- The moving top contact of a 100 A outdoor fuse cutout. It carries the current and latches the fuse holder shut.
- Datum: an M10 bolt axis, and the top face of the 8 mm steel arm on which the contact is clamped. A terminal bears on top of it there. The arm ends 127 mm in front of the bolt.
- The holder's cap swings in from the front and stops 111 mm in front of the bolt. Its nose is 22 mm across and slopes at 18 degrees to an 8 mm flat, then 30.5 mm below the datum. A 26 mm grip starts 5.5 mm lower.
- A coil spring under the arm, 25 mm inside, presses the contact on the cap with 90 N. Open, the contact hangs 5 mm lower.
- A guide pin on the cap's axis slides through the arm: 5 mm at its fixed foot, 9 mm at its top.
- A slammed closing pushes the cap backwards with 300 N; it must not overrun.
- Rain and sun. 20,000 a year.

One strip does the work of conductor, ramp, latch and stop. It is clamped on the arm, passes over it, loops round its front and returns underneath as a tongue. The long loop lets the tongue move 5 mm while the coil supplies most of the force.

CuNi2Be conducts well enough and hardens by ageing, so it is stamped and formed soft, then aged and silvered. At 32 × 1.5 mm it has 48 mm², or 34 mm² beside the 9.5 mm guide hole: 3 A/mm².

The front slopes at about 42 degrees, so the incoming cap lifts the tongue. A socket with a 20 mm mouth then drops 2 mm over the cap's cone, which centres and latches it. The socket's back also locates the spring.

A 20 mm wide lip hangs behind the cap's grip, overlaps it by 4 mm and stops overtravel. In a slam it sees 300 × 8.25 / 7.5 mm³ = 330 MPa as a mean over its width. Formed soft and then aged, CuCr1Zr yields at about 250 to 300 MPa, so a lip of it could bend for good. A wider lip would help little: the round cap strikes only its middle, where even a wide one sees about 6 × 0.51 × 300 / 1.5² = 410 MPa at the root. So the strip is of CuNi2Be, which is also formed soft and then aged, but yields at 550 MPa or more, a third above those 410 MPa. It conducts less well than CuCr1Zr, which costs about 1 W more at 100 A. The slam must still be tested. A pressed rib stiffens the upper run.

The part in FreeCAD (millimetres):

```python
"""Contact strip, of CuNi2Be: formed soft, then aged and silvered."""

import math

import FreeCAD as App
import Part
from FreeCAD import Vector

THROUGH = 100
BOLT_X, BOLT_HOLE, BOLT_EDGE, STRAP_W = 79, 11, 14, 32
TUBE_X = 190
REACH = TUBE_X - BOLT_X
STRIP_T, STRIP_CORNER, RUN_Z, TONGUE_Z, LIP_X, LIP_W = 1.5, 3, 9, -31.75, REACH - 15.5, 20
STRIP_PATH = [(-BOLT_EDGE, STRIP_T / 2), (26, STRIP_T / 2, 4), (37, RUN_Z, 4), (147, RUN_Z, 4), (164, -0.5, 6), (169, -10, 6),
              (145, TONGUE_Z, 6), (LIP_X, TONGUE_Z, 2), (LIP_X, -40)]  # the lip reaches 4 mm down behind the cap's grip
TONGUE_TAPER = (REACH - 12, REACH - 6)
RIB_X, RIB_L, RIB_W, RIB_H = 73, 56, 6, 1.5
SEAT_D, SEAT_H = 12.5, 3.75  # the socket's 20 mm mouth bears on the cap's cone, and so centres and latches it
GUIDE_HOLE = 9.5
TENON_HOLE = 5.1
Z = Vector(0, 0, 1)


def outline(path, t, offset, y):
    """The edges of the strip's middle line, moved to its left by offset, and its two end points."""
    points = [Vector(p[0], y, p[1]) for p in path]
    ways = [(b - a).normalize() for a, b in zip(points, points[1:])]
    lefts = [Vector(-way.z, 0, way.x) for way in ways]
    first = start = points[0] + lefts[0] * offset
    edges = []
    for i, corner in enumerate(points[1:-1]):
        radius = path[i + 1][2] + t / 2
        turn = 1 if ways[i + 1].dot(lefts[i]) > 0 else -1  # 1 for a bend to the left
        tangent = radius * math.tan(ways[i].getAngle(ways[i + 1]) / 2)
        a = corner - ways[i] * tangent
        b = corner + ways[i + 1] * tangent
        centre = a + lefts[i] * (turn * radius)
        middle = centre + (corner - centre).normalize() * (radius - turn * offset)
        a = a + lefts[i] * offset
        b = b + lefts[i + 1] * offset
        edges += [Part.LineSegment(start, a).toShape(), Part.Arc(a, middle, b).toShape()]
        start = b
    last = points[-1] + lefts[-1] * offset
    edges.append(Part.LineSegment(start, last).toShape())
    return edges, first, last


def strap(path, t, corner, width=STRAP_W):
    """A bent strip with rounded corners."""
    upper, upper_first, upper_last = outline(path, t, t / 2, -width / 2)
    lower, lower_first, lower_last = outline(path, t, -t / 2, -width / 2)
    far_end = Part.LineSegment(upper_last, lower_last).toShape()
    near_end = Part.LineSegment(lower_first, upper_first).toShape()
    profile = Part.Face(Part.Wire(upper + [far_end] + lower[::-1] + [near_end]))
    part = profile.extrude(Vector(0, width, 0))
    corners = [Vector(p[0], y, p[1]) for p in (path[0], path[-1]) for y in (-width / 2, width / 2)]
    return part.makeFillet(corner, [e for e in part.Edges if any((e.CenterOfMass - c).Length < 0.01 for c in corners)])


def rib():
    """A slot-shaped rib with 45 degree flanks."""
    x = RIB_X + (RIB_L - RIB_W) / 2
    low, high = RIB_W / 2 + RIB_H, RIB_W / 2
    bottom, top = RUN_Z, RUN_Z + RIB_H
    section = Part.Face(Part.makePolygon([Vector(x, -low, bottom), Vector(x, low, bottom), Vector(x, high, top),
                                          Vector(x, -high, top), Vector(x, -low, bottom)]))
    half = Part.Face(Part.makePolygon([Vector(x, 0, bottom), Vector(x, -low, bottom), Vector(x, -high, top),
                                       Vector(x, 0, top), Vector(x, 0, bottom)]))
    end = half.revolve(Vector(x, 0, 0), Z, 180)
    middle = section.extrude(Vector(RIB_W - RIB_L, 0, 0))
    return middle.multiFuse([end, end.rotated(Vector(RIB_X, 0, 0), Z, 180)]).removeSplitter()


# the stiffening rib and the cap's socket
socket = Part.makeCone(SEAT_D / 2 + SEAT_H, SEAT_D / 2, SEAT_H, Vector(REACH, 0, TONGUE_Z))
forms = Part.makeCompound(rib().Solids + [socket])

strip = strap(STRIP_PATH, STRIP_T, STRIP_CORNER)
strip = strip.fuse(forms.translated(Vector(0, 0, STRIP_T / 2))).removeSplitter()
strip = strip.cut(forms.translated(Vector(0, 0, -STRIP_T / 2)))

# the tongue narrows to the lip that stops overtravel
z = TONGUE_Z + STRIP_T
side = Part.Face(Part.makePolygon([Vector(0, LIP_W / 2, z), Vector(TONGUE_TAPER[0], LIP_W / 2, z),
                                   Vector(TONGUE_TAPER[1], STRAP_W / 2, z), Vector(0, STRAP_W / 2, z),
                                   Vector(0, LIP_W / 2, z)])).extrude(Vector(0, 0, -THROUGH))
strip = strip.cut(side).cut(side.mirror(Vector(0, 0, 0), Vector(0, 1, 0)))

strip = strip.cut(Part.makeCylinder(BOLT_HOLE / 2, 2 * THROUGH, Vector(0, 0, -THROUGH)))
strip = strip.cut(Part.makeCylinder(TENON_HOLE / 2, 2 * THROUGH, Vector(REACH, 0, -THROUGH)))
strip = strip.cut(Part.makeCylinder(GUIDE_HOLE / 2, 2 * RUN_Z, Vector(REACH, 0, 0)))

result = strip.removeSplitter()
Part.show(result)
```
